A foam float sits on top of our ROV and pulls upward with 7.4 N. When the vehicle is lifted by the float, 42 N goes through the same two rails, so allow 21 N on each. Design the rail, for either side if you can.

Measure y from the aft face of the aft upright and x from the centre line. The rail lies against the uprights' sides at x 26.5. Each upright has an M3 thread there, at y 5 and y 261, level with the rail's middle. The float's groove is 9.5 high and 5 deep. Its floor runs straight at x 26.5 from y −13 to 270, then turns round the ends on a 26.5 radius.

At each end the two rails are drawn together round the float by nylon ties of 3.6 × 1.2 mm, which must not jam in the groove. It lives in fresh and sea water. We need 200 a year.

One shape for both sides is possible if the rail is symmetrical about its middle plane, so that turning it over makes the other hand. That halves the drawings and the spares.

I rout it from polypropylene sheet, which takes up no water and floats. The section is 8 wide and 9 high, with 0.5 mm of play in the groove. With 21 N spread over the 256 mm between screws, the bending stress is 21 × 256 / 8 / 108 = 6 MPa, about a fifth of the material's strength. It stands 3 mm proud of the foam and takes the scrapes.

The ends follow the groove's curve for 32°, which stops the float from sliding fore and aft. Each ends in a round lug of 10 mm with a 4.2 mm hole for the tie. The lugs are thinned to 5.4 from both faces. That leaves 1.8 mm above and below, so a 1.2 mm tie stays inside the rail's height. Two 3.4 mm holes take the M3 screws.

The model, in CadQuery:

```python
"""Float rail. The starboard rail, about its middle plane; turned over, it is the port one."""

from math import cos, radians, sin
import cadquery as cq

M1_6 = 1.6
M2 = 2
M2_5 = 2.5
M3 = 3
M8 = 8
CLEAR = {M1_6: 1.8, M2: 2.4, M2_5: 2.9, M3: 3.4, M8: 8.2}
RING_T = 10
BOW_Y = 256
PYLON_W = 53
FLOAT_AFT = -13
FLOAT_FORE = 270  # centre of the round bow
RAIL_W, RAIL_T = 8, 9
LUG_D, LUG_T, LUG_R, LUG_ANGLE, LUG_HOLE, LUG_STEP = 10, 5.4, 32.5, 32, 4.2, 14
SIDES = (-1, 1)
RING_MIDDLES = (RING_T / 2, BOW_Y + RING_T / 2)


def polar(r, angle):
    return r * cos(radians(angle)), r * sin(radians(angle))


inner = PYLON_W / 2
outer = inner + RAIL_W
ix, iy = polar(inner, LUG_ANGLE)
ox, oy = polar(outer, LUG_ANGLE)
x, y = polar(LUG_R, LUG_ANGLE)
lugs = [(x, FLOAT_AFT - y), (x, FLOAT_FORE + y)]

# the rail, with round ends
rail = (
    cq.Workplane("XY")
    .moveTo(inner, FLOAT_AFT)
    .lineTo(inner, FLOAT_FORE)
    .tangentArcPoint((ix, FLOAT_FORE + iy), relative=False)
    .tangentArcPoint((ox, FLOAT_FORE + oy), relative=False)
    .tangentArcPoint((outer, FLOAT_FORE), relative=False)
    .lineTo(outer, FLOAT_AFT)
    .tangentArcPoint((ox, FLOAT_AFT - oy), relative=False)
    .tangentArcPoint((ix, FLOAT_AFT - iy), relative=False)
    .tangentArcPoint((inner, FLOAT_AFT), relative=False)
    .close()
    .extrude(RAIL_T / 2, both=True)
)

# lugs, blended into the outside of the rail
rail = rail.union(
    cq.Workplane("XY").pushPoints(lugs).circle(LUG_D / 2).extrude(RAIL_T / 2, both=True)
)
rail = (
    rail.edges("|Z")
    .filter(
        lambda e: x < e.Center().x < outer - 0.1
        and FLOAT_AFT - y + 0.1 < e.Center().y < FLOAT_FORE + y - 0.1
    )
    .fillet(3.5)
)

# room for the ties
for s in SIDES:
    rail = rail.cut(
        cq.Workplane("XY", origin=(0, 0, s * (LUG_T + RAIL_T) / 2))
        .pushPoints(lugs)
        .box(3 * LUG_D, LUG_STEP, RAIL_T)
    )

# lug holes
rail = rail.cut(
    cq.Workplane("XY").pushPoints(lugs).circle(LUG_HOLE / 2).extrude(RAIL_T, both=True)
)

# screw holes to the rings
rail = rail.cut(
    cq.Workplane("YZ", origin=(outer, 0, 0))
    .pushPoints([(py, 0) for py in RING_MIDDLES])
    .circle(CLEAR[M3] / 2)
    .extrude(-RAIL_W)
)

result = rail
```
